The moving half of a rotor arm's fold. Datum: the hinge face at x = 0, on the tube's axis, x outward; the hinge pin runs along z.

- Arm tube: 40 mm outside, drawn, straying by 0.15.
- Hinge pin: 8 mm, at y = 32. The fixed lug on it is 45 mm high over its bushes, and 9 in radius.
- Catch: 12 mm thick, on a 4 mm pin at (14, -31). A 5 mm safety pin crosses it at (6, -31).
- Catch spring: 8 mm across, standing on the socket at x = 34.
- An 8 mm loom and a 2.5 mm lead pass through.
- Load: 150 N of rotor thrust, 710 mm out, square to the tube. On the front arms it runs along the hinge pin. The rear pins lean 15 degrees from it, so there it also pushes the arm toward its fold, and the catch holds it.
- It folds 123 degrees. The hinge face is the open stop.
- Pins lie to the left on some corners and to the right on others.
- Outdoors, in spray mist. 480 a year.

Thrust puts 150 x 0.71 = 107 N m on the hinge. I spread the fork to 62 mm, with a gap of 45.2 for the fixed lug. The two lugs are then 8.4 mm thick, and 53.6 apart at their middles. Each takes 2.0 kN, or 30 MPa on the 8 mm pin.

The socket is milled from a 7075 block, from six sides. It is symmetrical about z = 0, so turning it over serves either hand.

The tube sits in a 40.3 bore, 50 mm deep: 1.25 diameters, with room for adhesive at the tube's tolerance. One rivet hole backs up the bond. The sleeve is 45 outside, which leaves 2.35 mm of wall. A floor 6 mm thick stops the tube, and a 35 mm way lets the leads through. Beside the hinge, a recess 4.5 deep clears the foot of the fixed lug, and leaves 1.5 of the floor.

Two ears carry the catch in a 12.2 slot. They are spot-faced round the safety pin. On the rear arms the leaning pin lets the thrust pull at the catch with 150 x sin 15 x 0.71 = 27.6 N m. Over the 63 mm from hinge pin to catch pin that is 0.44 kN, or 0.22 kN on each ear: under 15 MPa on the 4 mm pin. A shallow round seat keeps the spring in place; it is 1 mm deep, and leaves 1.35 of the sleeve's wall.

CAD program (CadQuery, mm):

```python
"""Arm socket."""

from math import asin, atan2, cos, degrees, hypot, radians, sin
import cadquery as cq

RIVET_HOLE = 3.3
TUBE_GAP = 0.3


def polar(r, angle, about=(0, 0)):
    return about[0] + r * cos(radians(angle)), about[1] + r * sin(radians(angle))


TUBE_D = 40
HINGE_Y = 32
HINGE_PIN = 8
FORK_R = 10
WIRE_WAY = 35
SOCKET_D, SOCKET_L, SOCKET_BODY, SOCKET_FLOOR, FORK_GAP, FORK_H, FORK_RECESS = 45, 56, 22, 6, 45.2, 62, 4.5
SOCKET_RIVET = 46
CATCH_AT = (14, -31)
CATCH_PIN = 4
CATCH_H = 12
SAFETY_AT = (6, -31)
SAFETY_HOLE = 5.1
SAFETY_SEAT = 9.8
SPRING_AT = 34
SPRING_D = 8
SPRING_SEAT = -21.5


def pad(xs, ys, zs):
    """A block between two x, two y and two z."""
    size = [abs(b - a) for a, b in (xs, ys, zs)]
    return cq.Workplane("XY").box(*size).translate(tuple((a + b) / 2 for a, b in (xs, ys, zs)))


def pin(at, d):
    """A cylinder along z, as tall as the fork."""
    return cq.Workplane("XY").center(*at).circle(d / 2).extrude(FORK_H / 2, both=True)


def belt(*circles):
    """The outline drawn tight round circles (y, z, radius), listed anticlockwise."""
    runs = []
    for (ax, ay, ar), (bx, by, br) in zip(circles, circles[1:] + circles[:1]):
        out = degrees(atan2(by - ay, bx - ax) + asin((ar - br) / hypot(bx - ax, by - ay))) - 90
        runs.append((polar(ar, out, (ax, ay)), polar(br, out, (bx, by)), out))
    outline = cq.Workplane("YZ").moveTo(*runs[0][0])
    for (a, b, out), (c, _, then), (x, y, r) in zip(runs, runs[1:] + runs[:1], circles[1:] + circles[:1]):
        outline = outline.lineTo(*b).threePointArc(polar(r, out + (then - out) % 360 / 2, (x, y)), c)
    return outline.close()


side, (cx, cy), ear = SOCKET_D / 2, CATCH_AT, CATCH_H / 2 + 4.5
rise = -cy - side - 4.2
reach = (8.6 ** 2 - rise ** 2) ** 0.5  # of the fillet at the ear's foot

plan = (
    cq.Workplane("XY")
    .moveTo(0, HINGE_Y - FORK_R)
    .lineTo(0, cy)
    .tangentArcPoint((4.4, cy - 4.4), relative=False)
    .lineTo(cx, cy - 4.4)
    .tangentArcPoint((cx + 4.4 * reach / 8.6, cy + 4.4 * rise / 8.6), relative=False)
    .tangentArcPoint((cx + reach, -side), relative=False)
    .lineTo(SOCKET_BODY, -side)
    .lineTo(SOCKET_BODY, side + 1)
    .lineTo(*polar(FORK_R, 44, (0, HINGE_Y)))
    .threePointArc((-FORK_R, HINGE_Y), (0, HINGE_Y - FORK_R))
    .close()
    .extrude(FORK_H / 2, both=True)
    .edges(cq.selectors.NearestToPointSelector((0, HINGE_Y - FORK_R, 0)))
    .fillet(4.2)
)

fork = belt(
    (0, 0, side),
    (12, 4 - FORK_H / 2, 4),
    (60, 4 - FORK_H / 2, 4),
    (60, FORK_H / 2 - 4, 4),
    (12, FORK_H / 2 - 4, 4),
).extrude(30, both=True)
ears = belt((cy - 3, ear - 2, 2), (cy - 3, 2 - ear, 2), (0, 0, side)).extrude(30, both=True)

recess = (
    cq.Workplane("YZ", origin=(FORK_RECESS, 0, 0))
    .center(side + 14, 0)
    .rect(40, FORK_GAP)
    .extrude(-20)
    .edges("|X")
    .fillet(3.2)
)

socket = (
    plan.intersect(fork.union(ears))
    .union(cq.Workplane("YZ", origin=(SOCKET_BODY, 0, 0)).circle(SOCKET_D / 2).extrude(SOCKET_L - SOCKET_BODY))
    .cut(pad((-12, SOCKET_L), (side, 50), (-FORK_GAP / 2, FORK_GAP / 2)))
    .cut(recess)
    .cut(pad((0, SOCKET_L), (-side, -50), (-CATCH_H / 2 - 0.1, CATCH_H / 2 + 0.1)))
    .cut(
        cq.Workplane("YZ", origin=(SOCKET_FLOOR, 0, 0))
        .circle((TUBE_D + TUBE_GAP) / 2)
        .extrude(SOCKET_L - SOCKET_FLOOR)
    )
    .cut(cq.Workplane("YZ").circle(WIRE_WAY / 2).extrude(SOCKET_L))
    .cut(cq.Workplane("XZ", origin=(SOCKET_RIVET, 0, 0)).circle(RIVET_HOLE / 2).extrude(-side - 1))
    .cut(pin((0, HINGE_Y), HINGE_PIN + 0.03))
    .cut(pin(CATCH_AT, CATCH_PIN - 0.02))
    .cut(pin(SAFETY_AT, SAFETY_HOLE))
)
for way in (1, -1):
    seat = cq.Workplane("XY", origin=(*SAFETY_AT, way * SAFETY_SEAT)).circle(9 / 2).extrude(way * FORK_H)
    socket = socket.cut(seat)
socket = socket.cut(
    cq.Workplane("XZ", origin=(SPRING_AT, SPRING_SEAT, 0)).circle((SPRING_D + 1) / 2).extrude(5)
)

result = socket
```
